We have an open ring-shaped gap at both ends of a robot's forearm. Both sides are rigidly joined, so nothing moves in it, but mist and chips must stay out (IP54) and two loose half shells at the bottom have to be held in place.

The gap is 6 wide between two flat metal end faces, each reaching from about Ø73 to Ø76. Its floor, formed mostly by the half shells, is Ø71.8. A technician must be able to take the seal off by hand and put the same one back. The seal may stand up to 2 mm proud of the Ø76 links. Coolant is oily. Quantity: 6,000 a year.

As nothing turns, a plain rectangular ring is enough, and it needs no mould: I cut it from extruded NBR tube.

It is 6.8 wide for the gap of 6, so both end faces squeeze it by 12%. Those two faces are the seal. The bore is 70.2 on a floor of 71.8, a stretch of 2.3%, which holds the half shells shut and still lets the band be lifted out by hand.

The free outside is Ø76.6. Stretched and squeezed on its seat, the band stands about 1.4 mm proud of the links, enough for fingers to find its edge.

CAD program (build123d, mm):

```python
"""Forearm band."""

from collections import namedtuple
from build123d import *

def two_sizes(**table):
    return [namedtuple("Size", table)(*column) for column in zip(*table.values())]


LARGE, SMALL = two_sizes(
    name=("Large", "Small"),
    r=(58.5, 39), neck=(57.5, 38), blend=(3, 2.5),  # barrel, side port, fillet between them
    front=(-64.5, -46.5), rim=(46.5, 31), top=(80, 62),  # housing's front, middle of its slanted rim, cap's top
    arch=(33, 19), crown=(5, 3), lid=(4, 2.2),  # height of the arched relief, cap's edge radius and top wall
    port=(68, 48.5), floor=(63, 41.5), window=(16, 12),  # side port's end, its floor, width of its wire window
    face=(-77.5, -61), flange_r=(55, 36), flange_t=(6.5, 8.5), slide_r=(56, 36.7),  # output flange, and the ring that slides over its screws
    bolt=(4, 3), bolts=(12, 10), bolt_r=(49.5, 31.5), bolt_length=(14, 14), eye=(8.6, 6.8), twist=(8, 10),  # keyhole coupling
    bolt_washer=((8, 0.8), (6, 0.5)), link_t=(6.5, 8), head_room=(7.5, 5),  # captive washers; flanges of the links, and the spanner's room behind them
    gear_r=(55, 35), spline_r=(42.5, 25), race_r=(45.5, 27), flex_r=(31.5, 18), hat_r=(40, 24),  # strain wave gear, sizes 25 and 14
    gear_out=(-70.5, -55.5), gear_ring=(-60, -43.5), gear_back=(-36.5, -33), cam=(10, 6),  # its faces and its cam's width
    gear_bolt_r=(51, 32), gear_bolts=(12, 8), gear_screw=(30, 16), bulkhead=(6.5, 5.5),
    out_r=(38.5, 22), out_pairs=(8, 4), out_spread=(22.5, 30), out_screw=(12, 8),  # screws from the flange into the gear
    disc_r=(18, 13), tube_d=(15, 10), bundle=(3.6, 2.4), grommet_hole=(8, 6),  # flange of the wire tube, the tube, the bore that grips its four wires
    hub_r=(11.5, 7), pilot_wall=(1.2, 2),  # that flange's hub; the output flange's wall round the gear
    tube_seal=((15, 24, 5), (10, 14, 3)), face_ring=(66, 37), hub_ring=(21, 12),  # lip seal in the cam; bores of the O-rings at the gear's face and on that hub
    carrier_r=(45, 27), carrier_t=(4, 3), seal=((25, 32, 4), (15, 21, 3)),
    bearing=((25, 37, 7), (15, 24, 5)), rear_bearing=(6.5, 3), shaft_bore=(19, 11), rotor_bore=(28, 17),
    tube_bearing=((15, 21, 4), (10, 15, 4)), bearing_flange=(22.5, 16.5),  # flanged bearing at the output encoder
    keyway=((5, 1.5), (3, 0.7)),  # width and depth of the brake's keyways
    stator_r=(42.5, 25), air_gap_r=(26, 15), stack=((-20, 5), (-18, 0)), winding=(6, 4),  # frameless motor
    deck=(18, 12), deck_t=(5, 4), pin_r=(29, 22), ring_r=(20, 13),  # motor's rear wall, brake pin, encoder rings
    cup_r=(35.5, 24.5), washer_r=(20, 12), tooth=((10, 4), (6, 3)),  # inside of the encoder carrier; slip clutch; brake plate's teeth at root and tip
    post_r=(48, 30.5), posts=((45, 135, 225, 315), (60, 180, 300)), lower_post=(30, 28), upper_post=(20, 12),
    board=(51, 42), board_r=(53, 34.3), grommet_r=(43, 27.5), motor_way=(163, 140), brake_way=(22, 40),
    rated=(140, 14), peak=(204, 36), speed=(220, 230),  # the gears' limits for mean and repeated peak torque, N m; degrees a second
    wave=((0.5, 4.1, 215), (0.25, 3.4, 80)),  # the bearings' wave spring: strip, free height, N as fitted
    disc=((0.8, 2, 1.2, 585), (0.4, 1, 0.6, 100)),  # the clutch's disc spring: sheet, free and fitted height, N as fitted
    circlip=((22.9, 1.2), (13.4, 1)),  # DIN 471 groove and ring
)
FLANGE_PLAY = 0.2
FORE_R = 38
FORE_BAND, FORE_BAND_SIZE = 6.8, 0.978  # free width of the forearm's bands, which their gaps squeeze by 12%; their share of their seat


def chamfered(corners):
    """(r, z) corners of a turned section; a third number chamfers that corner."""
    points = []
    for before, corner, after in zip(corners[-1:] + corners, corners, corners[1:] + corners[:1]):
        here = Vector(corner[:2])
        ends = [here + (Vector(other[:2]) - here).normalized() * corner[2] for other in (before, after)] if len(corner) > 2 else [here]
        points += [(end.X, end.Y) for end in ends]
    return points


def section(corners):
    with BuildSketch(Plane.XZ) as sketch:
        with BuildLine():
            Polyline(chamfered(corners), close=True)
        make_face()
    return sketch.sketch


def annulus(inner, outer, z0, z1):
    return [(inner, z0), (outer, z0), (outer, z1), (inner, z1)]


inner = round(FORE_BAND_SIZE * (SMALL.flange_r - FLANGE_PLAY / 2), 1)
outer = FORE_R + 0.3
z0 = -FORE_BAND / 2
z1 = FORE_BAND / 2

with BuildPart() as sleeve:
    revolve(section(annulus(inner, outer, z0, z1)))

result = sleeve.part
```
